Two contactors stand side by side, and this piece must stop one from closing while the other is closed, even with a welded contact. Its pivot lies midway between them, in 4.2 holes on both sides of a 4.3 slot. Each contactor has a glass-filled nylon slide, 11 thick, whose side is 12.8 from the pivot's mid-plane and whose underside rests 21.6 below the pivot. Slides move 8.5 further down; their contacts meet at 6.4. The blocked slide must travel at least 2 and at most 3, and be freed only once the first is within 5.4 of rest. It strikes with up to 160 N. The slides can be reached only through ports 5.8 wide and 9 high, centred 27 below the pivot. The product needs one, so 20,000 a year.

An anchor answers this: a shank hanging from the pivot, with an arm to each side. The slide that closes pushes its own nose inward by 2.6 degrees and so swings the other nose under the second slide. Its side then holds the anchor there.

The noses have a radius of 1.5 and lie 12.5 out and 26 down. That stops the second slide after 2.3, and frees it when the first is 4.9 from rest.

The anchor would jam at a friction of about 12.5 / 26 = 0.48. Nylon on nylon could reach that, so it is moulded in glass-filled PBT.

A blow of 160 N puts about 82 N sideways on the pivot. At the shank's foot, 20 below, that bends a 7 x 4 section to about 50 MPa. The shank runs into the arms with a radius of 4, to avoid a notch there. At 4 thick it runs in the slot with 0.3 of play, on 4 mm pins moulded in one piece with it.

The part in CadQuery (millimetres):

```python
"""Rocker. An anchor. The carrier that closes swings it under the other's foot, and holds it there until its own tips have parted."""

import cadquery as cq

PORT, ROCKER_ARM, ROCKER_DROP, ROCKER_W, NOSE_R, HUB_R, TRUNNION_D = (10, 12), 12.5, 26, 4, 1.5, 3.5, 4
ROOT_R = 4  # between the rocker's shank and its arms, which take the blow of a blocked carrier

side = [(HUB_R, -ROCKER_DROP - 5), (ROCKER_ARM, -ROCKER_DROP - 1), (ROCKER_ARM, 1 - ROCKER_DROP), (HUB_R, 2 - ROCKER_DROP), (HUB_R, HUB_R)]

noses = (
    cq.Workplane("XY")
    .workplane(offset=-ROCKER_W / 2)
    .pushPoints([(-ROCKER_ARM, -ROCKER_DROP), (ROCKER_ARM, -ROCKER_DROP)])
    .circle(NOSE_R)
    .extrude(ROCKER_W)
)
trunnion = cq.Workplane("XY").workplane(offset=-PORT[0] / 2).circle(TRUNNION_D / 2).extrude(PORT[0])

rocker = (
    cq.Workplane("XY")
    .workplane(offset=-ROCKER_W / 2)
    .polyline(side + [(-x, y) for x, y in side[::-1]])
    .close()
    .extrude(ROCKER_W)
    .edges("|Z")
    .filter(lambda e: abs(e.Center().y - (2 - ROCKER_DROP)) < 0.01)
    .fillet(ROOT_R)
    .union(noses)
    .union(trunnion)
)

result = rocker
```
